- Puts one of five filter glasses, nothing, or a dark shutter into a spectrophotometer's beam.
- Datum: the motor's shaft, level, and the wheel's back face.
- Shaft: 5 mm with two flats 3 mm apart, reaching 5 mm past the back face.
- The beam runs parallel to the shaft, 15 mm to its side, and is up to 7.6 mm across.
- Glasses: 10 mm across, 2 mm thick.
- A fixed 3 mm pin stands 24.5 mm straight below the shaft. The wheel finds its home by running gently against it, and must still bring all seven places to the beam.
- Inside a dark cover, 10 to 35 °C.
- Yearly need: 1,000.

Seven places at 15 mm radius lie 13.0 mm apart. With 10.2 mm seats that leaves 2.8 mm between glasses, and a 44 mm disc leaves 1.9 mm outside them. So many seats in a thin disc suit a moulding; black glass-filled PBT is stiff and serves as the shutter where the seventh place is left blank.

The disc is 2.5 mm thick. Each of six places has an 8 mm hole, which passes the beam, and a seat 1 mm deep; one stays empty.

The rim clears the pin by 1 mm. A 4 mm wide tooth reaches out to 26 mm and meets it. Tooth and pin together block 16 degrees, so the wheel turns 344 degrees; the seven places need 309, and the nearest stays 4.7 degrees off the pin.

The 9 mm hub makes the wheel 5 mm long at the shaft, so it grips the flats right to the shaft's end, with 0.15 mm of play for the bond.

CAD program (CadQuery, mm):

```python
"""Filter wheel, drawn lying flat: the shaft runs along Z, and the back face, toward the motor, is at Z = 0. One open place, five order filters and a blank place for the dark reading; the tooth homes on the stop pin."""

import math

import cadquery as cq


def polar(r, angle):
    return (r * math.cos(math.radians(angle)), r * math.sin(math.radians(angle)))


SEAT = 1
SEAT_PLAY = 0.2
SHAFT_D = 5
SHAFT_FLATS = 3
STOP_R = 24.5
WHEEL_D, WHEEL_T, WHEEL_HUB, WHEEL_PITCH, WHEEL_PLACES, FILTER_D, TOOTH_W = 44, 2.5, 9, 15, 7, 10, 4
FILTERS = [polar(WHEEL_PITCH, k * 360 / WHEEL_PLACES) for k in range(WHEEL_PLACES - 1)]

tooth = cq.Workplane("XY").box(STOP_R + 1.5, TOOTH_W, WHEEL_T, centered=(False, True, False))
hub = cq.Workplane("XY").circle(WHEEL_HUB / 2).extrude(2 * WHEEL_T)
shaft = (
    cq.Workplane("XY")
    .circle((SHAFT_D + 0.15) / 2)
    .extrude(2 * WHEEL_T)
    .intersect(
        cq.Workplane("XY").rect(WHEEL_HUB, SHAFT_FLATS + 0.15).extrude(2 * WHEEL_T)
    )
)

wheel = (
    cq.Workplane("XY")
    .circle(WHEEL_D / 2)
    .extrude(WHEEL_T)
    .union(tooth)
    .faces(">Z")
    .workplane(origin=(0, 0, 0))
    .pushPoints(FILTERS)
    .cboreHole(FILTER_D - 2, FILTER_D + SEAT_PLAY, SEAT)
    .union(hub)
    .cut(shaft)
)

result = wheel
```
